A belt pulley must turn a robot's Ø25 tool shaft through a ball spline nut while the shaft slides freely, and this piece joins pulley and nut. Heights count up from the nut's top face, which has a Ø60 flange, a Ø34 spigot 3 mm high and four M5 screws at Ø50; two 40 mm bore bearings sit at 11 to 23 and 31 to 43 mm inside a Ø62 housing, the pulley's Ø40 bore at 43 to 63 mm, and the top must end below 77 mm. It passes 45 N m, with 1500 N of belt pull at 65 mm and 660 N sideways at the tool, 217 to 637 mm below the nut's face; 100 a year.

The tool shaft runs right through, so this is a hollow spindle: Ø27 bore, 1 mm clear of the shaft all round, inside a Ø40 journal. 42CrMo4 suits the thin wall, the fine thread and the ground seats. Journal, thread and bore are turned in one chucking.

The side load bends it most at the lower bearing: 660 N x 654 mm on 4980 mm³ gives 87 MPa, low for this steel.

A Ø60 flange, 9 mm thick, takes the nut's spigot and four M5 threads. A Ø44 shoulder above it supports the lower bearing's inner ring. The journal is ground 0.01 mm over size for both rings.

At the top an M40 x 1.5 thread takes a ring that clamps pulley and bearings together. A 6 x 16 mm keyway backs up that friction; alone, the key would see 2250 N, or 25 MPa in shear on the 88 mm² that its round ends leave. Four Ø5 holes in the flange take a pin socket, which holds the spindle while the ring is tightened.

The part in FreeCAD (millimetres):

```python
"""Spindle."""

from math import cos, radians, sin

import FreeCAD as App
import Part
from FreeCAD import Vector

LEAD_IN = 0.5
UP = Vector(0, 0, 1)
SPIGOT_H = 3
SPINDLE_BEARING, SPINDLE_BEARING_Z = (40, 62, 12), (389, 409)  # 7908, back to back
SPLINE_NUT_Z = 306
SPLINE_NUT_L = 72
NUT_FLANGE_D, NUT_FLANGE_T, NUT_CIRCLE, NUT_PILOT = 60, 9, 50, 34
SPINDLE_Z, SPINDLE_TOP, SPINDLE_BORE, SPINDLE_SHOULDER = SPLINE_NUT_Z + SPLINE_NUT_L, 452.5, 27, 44
JOURNAL_D = SPINDLE_BEARING[0] + 0.01  # k5
KEY, KEY_Z, KEY_DEPTH = (6, 16), 429.5, 3.5  # DIN 6885 A 6 x 6 x 16
LOCK_Z = 441


def ring(circle, count, z=0, start=0):
    return [Vector(circle / 2 * cos(radians(start + 360 * k / count)), circle / 2 * sin(radians(start + 360 * k / count)), z) for k in range(count)]


def turned(profile):
    points = [Vector(r, 0, z) for r, z in profile]
    face = Part.Face(Part.makePolygon(points + points[:1]))
    return face.revolve(Vector(0, 0, 0), UP, 360)


def broken(profile):
    """A turned profile; a corner written (r, z, c) is chamfered by c."""
    out = []
    for before, p, after in zip(profile[-1:] + profile[:-1], profile, profile[1:] + profile[:1]):
        if len(p) == 2:
            out.append(p)
            continue
        for other in (before, after):
            step = Vector(other[0] - p[0], other[1] - p[1], 0).normalize() * p[2]
            out.append((p[0] + step.x, p[1] + step.y))
    return out


def drill(d, spots, depth):
    return [Part.makeCylinder(d / 2, depth, spot, UP) for spot in spots]


C = LEAD_IN
BEARING_BORE, BEARING_D, BEARING_W = SPINDLE_BEARING
SPINDLE_L, SPINDLE_SEAT = SPINDLE_TOP - SPINDLE_Z, SPINDLE_BEARING_Z[0] - SPINDLE_Z
SPINDLE_RELIEF = (LOCK_Z - SPINDLE_Z - 3, LOCK_Z - SPINDLE_Z - 0.5, BEARING_BORE - 2.4)
SPINDLE_PROFILE = [(NUT_PILOT / 2, 0, C), (NUT_FLANGE_D / 2, 0, C), (NUT_FLANGE_D / 2, NUT_FLANGE_T, C), (SPINDLE_SHOULDER / 2, NUT_FLANGE_T), (SPINDLE_SHOULDER / 2, SPINDLE_SEAT), (JOURNAL_D / 2, SPINDLE_SEAT),
                   (JOURNAL_D / 2, SPINDLE_RELIEF[0]), (BEARING_BORE / 2, SPINDLE_RELIEF[1]), (BEARING_BORE / 2, SPINDLE_L, 1), (SPINDLE_BORE / 2, SPINDLE_L, C), (SPINDLE_BORE / 2, SPIGOT_H + 1), (NUT_PILOT / 2, SPIGOT_H + 1)]
SPINDLE_HOLES = drill(5, ring(NUT_CIRCLE, 4, 0, 45), NUT_FLANGE_T) + drill(5, ring(NUT_CIRCLE, 4), 6)


def key_shape(x, z):
    """The outline of the keyway, upright in the plane at x and centred on z."""
    r = KEY[0] / 2
    h = KEY[1] / 2 - r
    a, b = Vector(x, r, z - h), Vector(x, r, z + h)
    c, d = Vector(x, -r, z + h), Vector(x, -r, z - h)
    edges = [
        Part.LineSegment(a, b).toShape(),
        Part.Arc(b, Vector(x, 0, z + h + r), c).toShape(),
        Part.LineSegment(c, d).toShape(),
        Part.Arc(d, Vector(x, 0, z - h - r), a).toShape(),
    ]
    return Part.Face(Part.Wire(edges))


low, high, root = SPINDLE_RELIEF
part = turned(broken(SPINDLE_PROFILE))
part = part.cut(turned([(root / 2, low), (BEARING_BORE, low), (BEARING_BORE, high), (root / 2, high)]))

key_floor = BEARING_BORE / 2 - KEY_DEPTH
part = part.cut(key_shape(key_floor, KEY_Z - SPINDLE_Z).extrude(Vector(BEARING_BORE - key_floor, 0, 0)))

for hole in SPINDLE_HOLES:
    part = part.cut(hole)

result = part.removeSplitter()
Part.show(result)
```
